Job: stiffen the feet of a welded machine bed, two pieces to each foot, 2,880 a year.

The bed's beam is a box section with an 18 mm outside corner radius. Take the point where its outer face and underside would meet as datum. A 20 mm foot plate is welded under the beam, level with the underside, and sticks out 37 mm past the outer face. The levelling screw stands in that overhang, 16 mm from the face, and pushes up with as much as 3 kN when the floor is uneven.

Your piece joins the overhang to the beam's side. It stands square to the beam, 62 mm along from the levelling screw. On the way lies a hold-down screw, 34 mm from the levelling screw, with an 18 mm head that needs a key. The bed is painted after welding.

The plate's weld to the beam can only start where the flat underside does, 18 mm in from the face. The levelling screw therefore pushes 34 mm outside it and tries to peel the weld open. A plate standing on the overhang and against the beam's side closes that corner.

It is laser-cut from 10 mm S235, because the cut follows the beam's 18 mm radius at no extra work. A tongue runs 8 mm in under the corner, so the weld seam goes round without a gap.

The foot is the full 37 mm long and the piece is 41 mm high. Half of 3 kN at 16 mm makes 24 N m at the beam's face; on 10 × 41 mm that is 9 MPa. Strength doesn't set the size. The height gives about 23 mm of weld on the straight side above the radius. The outer edge starts 8 mm high, for a sound weld end, and leans in toward the top. At 10 mm thick it stays 14 mm clear of the screw's head.

The part in FreeCAD (millimetres):

```python
"""Foot gusset."""

import math

import FreeCAD as App
import Part
from FreeCAD import Vector

BED_HALF = 285
BEAM_R = 18
FOOT_X = (183, 322)
GUSSET_T = 10
GUSSET_H = 41
GUSSET_TOP_X = 310


def make_foot_gusset():
    """Origin: under the beam's outer face, whose corner it follows."""
    # x out from the beam's face, z up
    def point(x, z):
        return Vector(x, -GUSSET_T / 2, z)

    def corner_point(angle):
        return point(BEAM_R * (math.cos(angle) - 1), BEAM_R * (1 - math.sin(angle)))

    # the beam's rounded corner, from its outer face down to x = -8
    end_angle = math.acos((BEAM_R - 8) / BEAM_R)
    corner_start = point(0, BEAM_R)
    corner_end = corner_point(end_angle)
    corner = Part.Arc(corner_start, corner_point(end_angle / 2), corner_end).toShape()

    outline = Part.makePolygon([
        corner_end,
        point(-8, 0),
        point(FOOT_X[1] - BED_HALF, 0),
        point(FOOT_X[1] - BED_HALF, 8),
        point(GUSSET_TOP_X - BED_HALF, GUSSET_H),
        point(0, GUSSET_H),
        corner_start,
    ])
    profile = Part.Face(Part.Wire(outline.Edges + [corner]))
    return profile.extrude(Vector(0, GUSSET_T, 0))


result = make_foot_gusset()
Part.show(result)
```
